Servers plug their C14 cords into this part, which forms four IEC 60320 C13 outlets in a row, 25 mm apart, in the front of a power strip. It sits in a 33.4 × 101.2 mm window in 1 mm sheet and must take up to 50 N of push or pull from a plug. From behind, pairs of sprung metal leaves, 5.5 mm wide, enter each outlet in line with its three pins. They rise 15 mm from a flat carrier whose face lies 17.6 mm behind the sheet's front. That carrier is fixed from the rear with 2.9 mm thread-forming screws, 13.2 mm either side of the row's centreline and 23.6 mm one way and 26.4 mm the other from its middle. Level with the screws, props on the carrier bear on the sheet's rear at both sides of the window. Lines are at 240 V and the air at up to 45 °C. Volume is 12,000 a year.

At 12,000 a year, four outlets in one moulding save handling and still need only a small tool. Glass-filled V0 nylon (PA6-GF30) insulates, resists flame and holds formed threads.

A flange of 35 × 102.5 mm and 2 mm thickness overlaps the window and takes the push. The standard fixes each 23 × 15.8 mm boss. Round it runs a moat 3.3 mm wide and 18 mm deep for the plug's shroud. To keep that width at the two bevelled corners, `c13` adds 0.586 × `grow` to the bevel's legs. Adding 0.828 ×, by which the bevel's face lengthens, would leave a moat only 2.7 mm wide there, 0.6 mm short, which can jam the shroud, and would thin the walls beside it.

Inside each boss, three pockets open to the rear, parted by ribs, 1.2 mm thick at the front and 0.9 mm at the rear, that keep lines and earth apart. The face over them has slots of 2.6 × 5 mm for the 2 × 4 mm pins. The leaf tips end 2.6 mm behind the flange, out of a finger's reach.

Four posts between the outlets take the screws in blind, tapering holes. Through them a pull passes to the carrier, whose props bear on the sheet's rear. Moats form from the front and pockets from the rear, with 0.5 degree of draft, so a two-plate mould needs no slides.

CAD program (FreeCAD, mm):

```python
"""Outlet body. Four outlets; the flange lies on z = 0."""

import FreeCAD as App
import Part
from FreeCAD import Vector
from math import radians, tan

BOSS_W, BOSS_L, BOSS_CUT, BOSS_R = 23, 15.8, 5, 3.5
BOSS_H = 18
PIN_X, PIN_Y = 7, 2
SLOT_W, SLOT_L = 2.6, 5
MOAT = 3.3
WALL, BOSS_WALL, DRAFT = 1.6, 1.5, 0.5
PITCH = 25
FLANGE_W, FLANGE_L, FLANGE_T = 35, 102.5, 2
PINS = [(-PIN_X, PIN_Y), (0, -PIN_Y), (PIN_X, PIN_Y)]  # line, earth, line
OUTLETS = [(k - 1.5) * PITCH for k in range(4)]
FLOOR = FLANGE_T - BOSS_H - WALL  # the body's rear face, measured from the sheet's front
RIB_T = 1.2
NOOK_X, NOOK_Y = 13.2, 1.4  # the screws stand in the nooks between outlets
NOOKS = [(side * NOOK_X, NOOK_Y + y) for y in (-PITCH, PITCH) for side in (-1, 1)]
POST_W = 6
POST_L = 7
PILOT_D = 2.3
PILOT_END = 1.95


def c13(grow, z):
    """The outline of a C13 boss, grown evenly all round; the bevelled corners lie on the earth side."""
    x = BOSS_W / 2 + grow
    y = BOSS_L / 2 + grow
    r = BOSS_R + grow
    cut = BOSS_CUT + 2**0.5 * grow * tan(radians(22.5))  # the bevel's leg grows by 0.586 x grow
    sides = Part.makePolygon([
        Vector(-x, y - r, z),
        Vector(-x, cut - y, z),
        Vector(cut - x, -y, z),
        Vector(x - cut, -y, z),
        Vector(x, cut - y, z),
        Vector(x, y - r, z),
    ])
    up = Vector(0, 0, 1)
    return Part.Wire(sides.Edges + [
        Part.makeCircle(r, Vector(x - r, y - r, z), up, 0, 90),
        Part.makeLine(Vector(x - r, y, z), Vector(r - x, y, z)),
        Part.makeCircle(r, Vector(r - x, y - r, z), up, 90, 180),
    ])


def rounded_rect(width, length, r, z):
    """A centred rectangle with rounded corners."""
    x, y = width / 2 - r, length / 2 - r
    centres = [(x, y), (-x, y), (-x, -y), (x, -y)]
    arcs = [
        Part.makeCircle(r, Vector(cx, cy, z), Vector(0, 0, 1), 90 * k, 90 * k + 90)
        for k, (cx, cy) in enumerate(centres)
    ]
    edges = []
    for k, arc in enumerate(arcs):
        following = arcs[(k + 1) % 4]
        edges += [arc, Part.makeLine(arc.Vertexes[-1].Point, following.Vertexes[0].Point)]
    return Part.Wire(edges)


def flange_outline(grow, z):
    return rounded_rect(FLANGE_W + 2 * grow, FLANGE_L + 2 * grow, 1.5 + grow, z)


def post_outline(grow, z):
    return rounded_rect(POST_W + 2 * grow, POST_L + 2 * grow, 1 + grow, z)


def rib_outline(grow, z):
    x, y = RIB_T / 2 + grow, BOSS_L / 2 + grow
    return Part.makePolygon([
        Vector(-x, -y, z),
        Vector(x, -y, z),
        Vector(x, y, z),
        Vector(-x, y, z),
        Vector(-x, -y, z),
    ])


def drafted(outline, grow, z, height, draft=DRAFT):
    """A solid that starts from the outline at z and narrows by the draft over its height."""
    inset = abs(height) * tan(radians(draft))
    return Part.makeLoft([outline(grow, z), outline(grow - inset, z + height)], True, True)


def moat():
    """The room round a boss that takes the plug's shroud."""
    room = drafted(c13, MOAT, FLANGE_T, -BOSS_H)
    boss = drafted(c13, 0, FLOOR + WALL, BOSS_H)
    return room.cut(boss)


def pockets():
    """The three contact pockets of a boss, open to the rear."""
    room = drafted(c13, -BOSS_WALL, FLOOR, -FLOOR)
    rib = drafted(rib_outline, 0, 0, FLOOR)
    for x in (-PIN_X / 2, PIN_X / 2):
        room = room.cut(rib.translated(Vector(x, 0, 0)))
    return room


flange = drafted(flange_outline, 0, 0, FLANGE_T, 2)

shell = drafted(c13, MOAT + WALL, 0, FLOOR)
shells = [shell.translated(Vector(0, y, 0)) for y in OUTLETS]

# screw posts
post = drafted(post_outline, 0, 0, FLOOR)
posts = [post.translated(Vector(x, y, 0)) for x, y in NOOKS]

body = flange.multiFuse(shells + posts).removeSplitter()

room, contacts = moat(), pockets()
for y in OUTLETS:
    body = body.cut(room.translated(Vector(0, y, 0)))
    body = body.cut(contacts.translated(Vector(0, y, 0)))
    for pin_x, pin_y in PINS:
        corner = Vector(pin_x - SLOT_W / 2, y + pin_y - SLOT_L / 2, 0)
        body = body.cut(Part.makeBox(SLOT_W, SLOT_L, FLANGE_T, corner))

for x, y in NOOKS:
    body = body.cut(Part.makeCone(PILOT_D / 2, PILOT_END / 2, -FLOOR, Vector(x, y, FLOOR)))

result = body.removeSplitter()
Part.show(result)
```
